The front end shield of a servo motor bolts the motor to its machine and carries the front bearing; 5,000 are needed a year. Measured back from the mounting face, the machine side is an FF130 face (110 mm pilot, four 10 mm holes on a 130 mm circle, on the diagonals), the 62 × 17 mm bearing begins at 8.5 mm with a 2 mm DIN 472 retaining ring ahead of it, and a 62 × 7 mm shaft seal may be added in front. The housing begins at 12.2 mm: 113.6 mm square, bored 102 mm, with an O-ring in its mouth and eight M4 threads on a 60 mm radius, 30° either side of each side's middle. Potted windings begin at 29 mm. The bearing brings 1,020 N radially, the housing 20.3 N m, and at up to 125 °C the bearing's outer ring must not creep round.

The seats must share one axis, yet most of the shape is only there to join them. So it is die cast in A380 and turned just where it mates, with 0.5 mm of stock.

- A 62 mm bore takes the bearing against a shoulder at 25.5 mm. The retaining ring's groove ends at 8.5 mm, and the bore ahead of it is 8.75 mm long, enough for the seal.
- A groove 1.2 mm deep in the seat squeezes a 1.5 mm O-ring, which keeps the outer ring from creeping.
- A 101.97 mm spigot centres the flange in the housing.
- The eight screw heads sit in edge notches with their floor at 7.2 mm. A 4 mm head then ends 3.2 mm behind the mounting face, and the machine's plate lies flat.
- Four diagonal ribs tie the bearing hub to the pilot rim, in line with the bolts. Pockets in front and cores from behind keep the walls thin, so the casting is light and cools evenly.

The model, in FreeCAD:

```python
"""Front flange."""

import math
import FreeCAD as App
import Part
from FreeCAD import Vector

CLEAR = {2.5: 2.9, 3: 3.4, 4: 4.5}
STOCK = 0.5                      # on cast faces that are machined
DRAFT = 2
LEAD_IN = 0.5
HALF = 56.8                      # half the square
FLANGE_T, FLANGE_R = 12.2, 7
BOLT_CIRCLE, BOLT_D = 130, 10
PILOT_D, PILOT_H = 110, 2.7
HUB_D, POCKET_D, POCKET_FLOOR = 71, 95, 22
STEP_D, STEP_Z, STEP_T, STEP_FLARE = 79, 3, 4.5, 8
RIB_W, HUB_SINK = 11.3, 0.3      # the hub's face lies a little under the ribs
CORED_Z, HUB_BACK_D, CONE_T = 4, 68.4, 2         # the flange is cored out from behind
RIM_CORE = (54, 48, 2.8)         # radius, arc, width
RIB_CORE = [(4.8, 35.5, 1.6), (4.8, 42, 1), (10.2, 42, 2), (10.2, 47.2, 2), (3, 48.6, 5)]       # across and along the rib
EAR_CORE, EAR_PIN = (8.5, 53.8, 57.6), (52, 37.8, 2.9)       # half width, from, to; x, y, diameter
MARK_AT, MARK_D, MARK_DEPTH, MARK_BOSS_D = (37, 26), 6.2, 0.8, 8.1
SCREW_R, SCREW_ANGLE, NOTCH_R, NOTCH_FLOOR = 60, 30, 4.5, 7.2
SCALLOP_R, SCALLOP_W = 51.4, 10.5
SPIGOT_END, HUB_END, HUB_BORE = 25.5, 28.5, 54
SPIGOT_PLAY = 0.03
FRONT_BEARING = (25, 62, 17)     # 6305-2RS; its bore in the hub also takes a shaft seal 25 x 62 x 7
FRONT_BEARING_Z = 8.5
RING_GROOVE_D = 65
RING_GROOVE_W = 2.15
FRONT_CREEP_Z = 16
STATOR_SEAT_D = 102
CORD_GAP = 1.2
SEAM = 42                        # revolved faces close at this angle, within a rib


def tan(degrees):
    return math.tan(math.radians(degrees))


def polar(r, degrees):
    return r * math.cos(math.radians(degrees)), r * math.sin(math.radians(degrees))


def spun(shape, degrees):
    """A copy turned about Z."""
    return shape.rotated(Vector(0, 0, 0), Vector(0, 0, 1), degrees)


def quarters(shapes, start=0):
    """Four copies of each shape around Z."""
    return [spun(shape, start + 90 * k) for k in range(4) for shape in shapes]


def both_sides(half):
    """The corners of a right half, from the bottom up, and those of its mirror image."""
    return [*half, *((-x, *rest) for x, *rest in reversed(half))]


def directions(corners):
    """Each corner with its point and the directions back to the corner before and on to the next."""
    for before, corner, after in zip([corners[-1], *corners], corners, [*corners[1:], corners[0]]):
        at = Vector(corner[0], corner[1], 0)
        back = (Vector(before[0], before[1], 0) - at).normalize()
        on = (Vector(after[0], after[1], 0) - at).normalize()
        yield corner, at, back, on


def outline(corners):
    """A closed wire through corners (x, y) or (x, y, radius)."""
    ends = []
    for corner, at, back, on in directions(corners):
        radius = corner[2] if len(corner) > 2 else 0
        if radius:
            half = back.getAngle(on) / 2
            reach = radius / math.tan(half)
            middle = at + (back + on).normalize() * (radius / math.sin(half) - radius)
            ends.append((at + back * reach, middle, at + on * reach))
        else:
            ends.append((at, None, at))
    edges = []
    for (start, middle, end), following in zip(ends, [*ends[1:], ends[0]]):
        if middle is not None:
            edges.append(Part.Arc(start, middle, end).toShape())
        edges.append(Part.LineSegment(end, following[0]).toShape())
    return Part.Wire(edges)


def inset(corners, distance):
    """Counterclockwise corners with every side moved inward."""
    moved = []
    for corner, at, back, on in directions(corners):
        turn = on.cross(back).z
        at = at + (back + on) * (distance / turn)
        moved.append((at.x, at.y, *(radius - math.copysign(distance, turn) for radius in corner[2:])))
    return moved


def turned(corners, seam=SEAM, arc=360):
    """Revolves corners (r, z) or (r, z, radius) about Z."""
    face = Part.Face(outline(corners)).rotated(Vector(0, 0, 0), Vector(1, 0, 0), 90)
    return spun(face, seam).revolve(Vector(0, 0, 0), Vector(0, 0, 1), arc)


def drafted(corners, start, end, draft=DRAFT):
    """A prism that narrows by its draft from the height start to the height end."""
    root = outline(corners).translated(Vector(0, 0, start))
    tip = outline(inset(corners, abs(end - start) * tan(draft))).translated(Vector(0, 0, end))
    return Part.makeLoft([root, tip], True, True)


def die_core(corners, start, end, draft=DRAFT, radius=0.8):
    """The steel that forms a pocket: a drafted prism with the edge of its tip rounded."""
    steel = drafted(corners, start, end, draft)
    return steel.makeFillet(radius, [e for e in steel.Edges if abs(e.CenterOfMass.z - end) < 1e-4])


def post(d, start, end, x, y, draft=DRAFT):
    """A round boss or core pin at x, y, d across at the height end and wider toward start."""
    wide = d / 2 + abs(end - start) * tan(draft)
    bottom, top = (wide, d / 2) if end > start else (d / 2, wide)
    return Part.makeCone(bottom, top, abs(end - start), Vector(x, y, min(start, end)))


FLANGE_SCREWS = [polar(SCREW_R, 90 * k + s * SCREW_ANGLE) for k in range(4) for s in (1, -1)]
BEARING_END = FRONT_BEARING_Z + FRONT_BEARING[2]


def flange_casting():
    """The front flange as it leaves the die."""
    front, back, lean = -PILOT_H - STOCK, FLANGE_T + STOCK, tan(DRAFT)
    bore, spigot = FRONT_BEARING[1] / 2 - STOCK, STATOR_SEAT_D / 2 + STOCK
    under_step = STEP_Z + STEP_T

    def cone(z):
        return STEP_D / 2 + (z - STEP_Z) * tan(STEP_FLARE)

    casting = drafted(both_sides([(HALF, -HALF, FLANGE_R), (HALF, HALF, FLANGE_R)]), back, -STOCK)
    casting = casting.fuse(turned([
        (0, front), (PILOT_D / 2 + STOCK, front), (PILOT_D / 2 + STOCK + 0.1, -STOCK), (spigot + 0.3, back), (spigot, SPIGOT_END),
        (HUB_BACK_D / 2, SPIGOT_END), (HUB_BACK_D / 2 - 0.2, HUB_END, 1), (0, HUB_END)]))
    casting = casting.cut(turned([
        (0, front), (bore, front), (bore - 0.5, BEARING_END - STOCK), (HUB_BORE / 2 - STOCK - 0.2, BEARING_END - STOCK),
        (HUB_BORE / 2 - STOCK, HUB_END), (0, HUB_END)]))
    casting = casting.cut(turned([
        (HUB_D / 2, front), (POCKET_D / 2, front), (POCKET_D / 2 - (POCKET_FLOOR - front) * lean, POCKET_FLOOR, 1.5),
        (cone(POCKET_FLOOR), POCKET_FLOOR, 1.5), (STEP_D / 2, STEP_Z, 0.5), (HUB_D / 2 + (STEP_Z - front) * lean, STEP_Z, 0.8)]))

    root = RIB_W / 2 + (POCKET_FLOOR + 1 - front) * lean
    section = [(-RIB_W / 2, front), (RIB_W / 2, front), (root, POCKET_FLOOR + 1), (-root, POCKET_FLOOR + 1), (-RIB_W / 2, front)]
    rib = Part.Face(Part.makePolygon([Vector(bore + 1, y, z) for y, z in section])).extrude(Vector(POCKET_D / 2 - bore, 0, 0))
    casting = casting.fuse(quarters([rib], 45))

    mark_r, mark_angle = math.hypot(*MARK_AT), math.degrees(math.atan2(MARK_AT[1], MARK_AT[0]))
    marks = [90 * k + s * mark_angle for k in range(4) for s in (1, -1)]
    boss = post(MARK_BOSS_D, POCKET_FLOOR + 1, front, mark_r, 0, 1.5)
    step_boss = post(MARK_BOSS_D - 0.8, POCKET_FLOOR + 1, STEP_Z + 0.5, STEP_D / 2 + 2.5, 0, 1.5)
    recess = post(MARK_D, front, MARK_DEPTH - PILOT_H, mark_r, 0)
    casting = casting.fuse([spun(boss, angle) for angle in marks])
    casting = casting.cut([spun(recess, angle) for angle in marks])
    casting = casting.fuse([spun(step_boss, angle) for angle in marks])

    x, y = polar(SCREW_R, SCREW_ANGLE)
    r = NOTCH_R + (NOTCH_FLOOR + STOCK) * lean
    tip, out = x - r / tan(22.5), HALF + 3
    # the inner corner is barely broken at the front and grows rounder with the draft
    notch = drafted([(tip, y + r, r), (out, y + r - (out - tip)), (out, y + r + 1.2), (HALF - 1.6, y + r, 0.01)], -STOCK, NOTCH_FLOOR)
    scallop = drafted([(SCALLOP_R, -SCALLOP_W / 2, 2), (SCALLOP_R + 6, -SCALLOP_W / 2 - 5),
                       (SCALLOP_R + 6, SCALLOP_W / 2 + 5), (SCALLOP_R, SCALLOP_W / 2, 2)], front, -STOCK, 5)
    relief = [notch, notch.mirror(Vector(0, 0, 0), Vector(0, 1, 0)), spun(scallop, SCREW_ANGLE), spun(scallop, -SCREW_ANGLE)]
    casting = casting.cut(quarters(relief))

    casting = casting.cut(quarters([post(BOLT_D - 1.4, -STOCK, back, BOLT_CIRCLE / 2, 0)], 45))
    casting = casting.cut(turned([
        (HUB_BACK_D / 2, SPIGOT_END), (HUB_BACK_D / 2 + (SPIGOT_END - under_step) * lean, under_step, 1.2),
        (cone(under_step) - CONE_T, under_step, 1.2), (cone(SPIGOT_END) - CONE_T, SPIGOT_END)]))

    radius, arc, width = RIM_CORE
    slot = [(radius - width / 2, back), (radius - width / 2 + 0.3, CORED_Z, 0.8), (radius + width / 2 - 0.3, CORED_Z, 0.8), (radius + width / 2, back)]
    cores = [
        turned(slot, -arc / 2, arc),
        spun(die_core(both_sides(RIB_CORE), SPIGOT_END, CORED_Z, 1.5), -45),
        spun(die_core(both_sides([(EAR_CORE[0], EAR_CORE[1], 1.5), (EAR_CORE[0], EAR_CORE[2], 1.5)]), back, CORED_Z), -45),
        post(EAR_PIN[2], back, CORED_Z + 0.5, EAR_PIN[0], EAR_PIN[1]),
        post(EAR_PIN[2], back, CORED_Z + 0.5, EAR_PIN[1], EAR_PIN[0]),
    ]
    return casting.cut(quarters(cores))


seat, pilot, spigot, far = FRONT_BEARING[1] / 2, PILOT_D / 2, (STATOR_SEAT_D - SPIGOT_PLAY) / 2, 2 * HALF
hub = HUB_SINK - PILOT_H
flange = flange_casting()
flange = flange.cut(turned([
    (0, -PILOT_H - 1), (far, -PILOT_H - 1), (far, 0), (pilot, 0), (pilot, LEAD_IN - PILOT_H), (pilot - LEAD_IN, -PILOT_H),
    (HUB_D / 2 + 2 * HUB_SINK, -PILOT_H), (HUB_D / 2 + HUB_SINK, hub), (seat + LEAD_IN, hub), (seat, hub + LEAD_IN),
    (seat, FRONT_BEARING_Z - RING_GROOVE_W), (RING_GROOVE_D / 2, FRONT_BEARING_Z - RING_GROOVE_W), (RING_GROOVE_D / 2, FRONT_BEARING_Z), (seat, FRONT_BEARING_Z),
    (seat, BEARING_END), (HUB_BORE / 2, BEARING_END), (HUB_BORE / 2, HUB_END + 1), (0, HUB_END + 1)], SCREW_ANGLE))
flange = flange.cut(Part.makeCylinder(seat + CORD_GAP, RING_GROOVE_W, Vector(0, 0, FRONT_CREEP_Z)))
flange = flange.cut(turned([(far, FLANGE_T), (far, SPIGOT_END + 1), (spigot - 2, SPIGOT_END + 1), (spigot, SPIGOT_END - 1), (spigot, FLANGE_T)]))
bolt_hole = Part.makeCylinder(BOLT_D / 2, FLANGE_T + 2, Vector(BOLT_CIRCLE / 2, 0, -1))
countersink = Part.makeCone(BOLT_D / 2 + 2 * LEAD_IN, BOLT_D / 2, 2 * LEAD_IN, Vector(BOLT_CIRCLE / 2, 0, -LEAD_IN))
flange = flange.cut(quarters([bolt_hole], 45))
flange = flange.cut(quarters([countersink], 45))
flange = flange.cut([Part.makeCylinder(CLEAR[4] / 2, FLANGE_T + 2, Vector(x, y, -1)) for x, y in FLANGE_SCREWS])

result = flange.removeSplitter()
Part.show(result)
```
